One push of a thumb must release the hood of a pool robot, and letting the hood fall shut must lock it again. The part sits in an oval hole of 33.4 x 18.4 mm in a skin that leans back by 25°, and slides 3.5 mm rearward on two rails 2.5 mm thick, whose edges are 44.8 mm apart and whose tops lie 13.5 mm below the hole's centre; a leaf spring 12 mm wide with a 3.2 mm hole, level with that centre, pushes it back with about 12 N at full travel. It holds under an edge of the base 38.2 mm below the hole's centre and about 9.5 mm behind the skin at that centre, with a well behind that edge 53 mm wide, 17 mm deep and open down to 51 mm below the centre; two ribs beside the hole, 39 mm apart, stop it at rest 0.8 mm behind that edge, and a wall over the rails stops it at full travel 13.1 mm behind it; sandy, chlorinated water, 30,000 a year.

Button and hook are one acetal moulding, since acetal slides on the rails without grease and keeps its size in water. A plate 3 mm thick and 50 mm wide hangs from the button into the well. Its barb takes 2.0 mm of hold under the base's edge with 0.2 mm of play. A push of 3.5 mm draws it clear by 1.5 mm. Below the barb the plate slopes, so the closing hood presses the button back by itself.

Grooved runners in front of and behind the plate ride on the rails with 0.1 mm of play above and below. Their length keeps the button from tipping when the thumb presses high above them.

The face leans with the hood and has a shallow ring groove. Behind it the button is cored to walls of about 2.2 mm, round a boss for the spring's screw. The thick barb is cored from behind as well.

The part in CadQuery (millimetres):

```python
"""Button, drawn where it stands in the robot: x across, y to the rear, z up.

The hole's centre is at x = 0, z = 159.5; the skin there is at about y = -179.
"""

import math
import cadquery as cq

WALL = 2.7
DRAFT = 0.6
STEP_Z = 124
BUTTON_Z = 159.5
BUTTON_W = 33
BUTTON_H = 18
LATCH_Y = -168.5
LATCH_T = 3
BARB = 2.8
RAIL_X = 22.4
RAIL_Z = (143.5, 146)
RUNNER_Y = (-176.5, -159.7)


def pad(xs, zs, ys, draft=DRAFT):
    """A block that narrows by its draft from the first y to the second."""
    w, h = xs[1] - xs[0], zs[1] - zs[0]
    d = abs(ys[1] - ys[0]) * math.tan(math.radians(draft))
    return (
        cq.Workplane("XZ", origin=(sum(xs) / 2, ys[0], sum(zs) / 2))
        .rect(w, h)
        .workplane(offset=ys[0] - ys[1])
        .rect(w - 2 * d, h - 2 * d)
        .loft(ruled=True)
    )


def peg(d, ys, draft=DRAFT):
    """A round pin on the button's axis that narrows by its draft from the first y to the second."""
    length = abs(ys[1] - ys[0])
    tip_r = d / 2 - length * math.tan(math.radians(draft))
    direction = cq.Vector(0, 1 if ys[1] > ys[0] else -1, 0)
    return cq.Workplane(obj=cq.Solid.makeCone(d / 2, tip_r, length, cq.Vector(0, ys[0], BUTTON_Z), direction))


def plan(grow, y):
    """The button's outline of four arcs at that y, that much larger."""
    a, b = BUTTON_W / 2, BUTTON_H / 2
    chord, joint = math.hypot(a, b), math.atan2(a, b)
    end_r = chord * (chord - a + b) / (2 * a)
    u = a - end_r + (end_r + grow) * math.cos(joint)
    v = (end_r + grow) * math.sin(joint)
    return (
        cq.Workplane("XZ", origin=(0, y, BUTTON_Z))
        .moveTo(u, -v)
        .threePointArc((a + grow, 0), (u, v))
        .threePointArc((0, b + grow), (-u, v))
        .threePointArc((-a - grow, 0), (-u, -v))
        .threePointArc((0, -b - grow), (u, -v))
        .close()
    )


def oval(grow, ys, draft):
    """The button's outline, narrowing by its draft from the first y to the second."""
    d = abs(ys[1] - ys[0]) * math.tan(math.radians(draft))
    wires = [plan(grow, ys[0]).val(), plan(grow - d, ys[1]).val()]
    return cq.Workplane(obj=cq.Solid.makeLoft(wires, True))


def button_face(back=0):
    """All that lies in front of the button's face, which leans with the hood."""
    return (
        cq.Workplane("XY")
        .box(80, 40, 80)
        .translate((0, -20, 0))
        .rotate((0, 0, 0), (1, 0, 0), -25)
        .translate((0, -181 + back, BUTTON_Z))
    )


back, catch = LATCH_Y + LATCH_T, STEP_Z - WALL - 0.2

button = oval(0, (back, -190), 1).cut(button_face())

# Hook plate, with a barb whose underside leads it in
plate = (
    cq.Workplane("YZ")
    .polyline([
        (back, 169.2),
        (LATCH_Y, 169.2),
        (LATCH_Y, catch),
        (LATCH_Y - BARB, catch),
        (LATCH_Y - BARB, catch - 1),
        (LATCH_Y + 0.5, 109.5),
        (back, 109.5),
    ])
    .close()
    .extrude(25, both=True)
)
pocket = (
    cq.Workplane("YZ")
    .polyline([(back + 1, catch - 2), (LATCH_Y - 1, catch - 2.2), (LATCH_Y + 1, 115), (back + 1, 113)])
    .close()
    .extrude(22.5, both=True)
)
button = button.union(plate).cut(pocket)

# Grooved runners, which slide on the two rails
runner_x, runner_z = (RAIL_X - 2.6, 25), (RAIL_Z[0] - 2.5, RAIL_Z[1] + 2.5)
runners = (
    pad(runner_x, runner_z, (back, RUNNER_Y[0]))
    .union(pad(runner_x, runner_z, (back, RUNNER_Y[1])))
    .mirror("YZ", union=True)
)
# The groove widens both ways from the back of the hook plate
groove_x, groove_z = (RAIL_X - 0.15, 30), (RAIL_Z[0] - 0.1, RAIL_Z[1] + 0.1)
grooves = (
    pad(groove_x, groove_z, (back, RUNNER_Y[0] - 1), -DRAFT)
    .union(pad(groove_x, groove_z, (back, RUNNER_Y[1] + 1), -DRAFT))
    .mirror("YZ", union=True)
)
button = button.union(runners).cut(grooves)

# Cored round the boss of the spring's screw
core = oval(-2.2, (back, -190), 1).cut(button_face(2.6)).cut(peg(6.6, (-190, back + 1)))
button = button.cut(core).cut(peg(2.3, (back, back - 11)))

# Ring groove in the face
ring = plan(-2.2, -170).extrude(25).cut(plan(-3.4, -170).extrude(25)).intersect(button_face(0.6))
button = button.cut(ring)

result = button
```
